The boom of a drilling rig is bolted to an upright bracket plate, 30 mm thick, at the front of the frame. The bracket ends 1,030 mm above the ground, while the two frame sides behind it run on down to the axle. This part continues the bracket downward in the same plane, between the sides, whose inner faces are 475 mm apart. With the boom swung fully out, its weight and the thrust of a roof hole twist the bracket by up to 90 kNm about the rig's length, which loads the two sides up and down against each other. The front axle's casing tops out at 660 mm above the ground, so stay above 680 mm. The place is wet and is painted after welding. Build rate: 60 a year.

The twist reaches the frame as a couple on the two sides: 90 kNm / 0.475 m = 189 kN up on one and down on the other. Where the bracket stops, the sides would have to take that alone. A web between them ties them together further down.

I make it 290 mm high, from the bracket's lower edge down to 740 mm above the ground, which leaves 80 mm over the axle. If the web carried the whole couple, its shear would be 189,000 / (290 x 30) = 22 MPa. The same two forces also bend it in its own plane, with half of the 90 kNm at each side: 45,000,000 / (30 x 290² / 6) = 107 MPa. That is under a third of the 345 MPa at which S355 of this thickness yields.

Stress therefore doesn't set the thickness; the joint does. At 30 mm the web meets the bracket edge to edge and can be welded from both faces without a step. It is S355, a laser-cut rectangle with no openings.

CAD program (build123d, mm):

```python
"""Neck web, drawn lying flat: x runs across the rig from its middle, y is the height above the ground, and z goes through the thickness."""

from functools import cache
from build123d import *

X, Y, Z = Vector(1, 0, 0), Vector(0, 1, 0), Vector(0, 0, 1)
FRAME_Y = 250
FRAME_T = 25
FRAME_IN = FRAME_Y - FRAME_T / 2
NECK_LOW = 740
BOOM_Z = 1500
BRACKET_T = 30


def shape(*corners):
    """A polygon; a corner (u, v, r) is rounded."""
    with BuildSketch() as sketch:
        Polygon(*[corner[:2] for corner in corners], align=None)
        for u, v, r in (corner for corner in corners if len(corner) == 3):
            fillet(sketch.vertices().sort_by_distance((u, v, 0))[0], r)
    return sketch.sketch


def oblong(u0, u1, v0, v1, r=0):
    return shape(*[(*corner, r) if r else corner for corner in ((u0, v0), (u1, v0), (u1, v1), (u0, v1))])


def prism(sketch, start, end, axis="z", mode=Mode.ADD):
    """A sketch in (y, z), (x, z) or (x, y), extruded along x, y or z from start to end."""
    plane, way = {"x": (Plane.YZ, X), "y": (Plane.XZ, Y), "z": (Plane.XY, Z)}[axis]
    extrude(sketch.moved(Pos(way * start) * plane.location), amount=end - start, dir=way, mode=mode)


def plate(sketch, thick):
    prism(sketch, -thick / 2, thick / 2)


@cache
def make_neck_web():
    with BuildPart() as p:  # carries the boom bracket on down between the frame's sides
        plate(oblong(-FRAME_IN, FRAME_IN, NECK_LOW, BOOM_Z - 470), BRACKET_T)
    return p.part


result = make_neck_web()
```
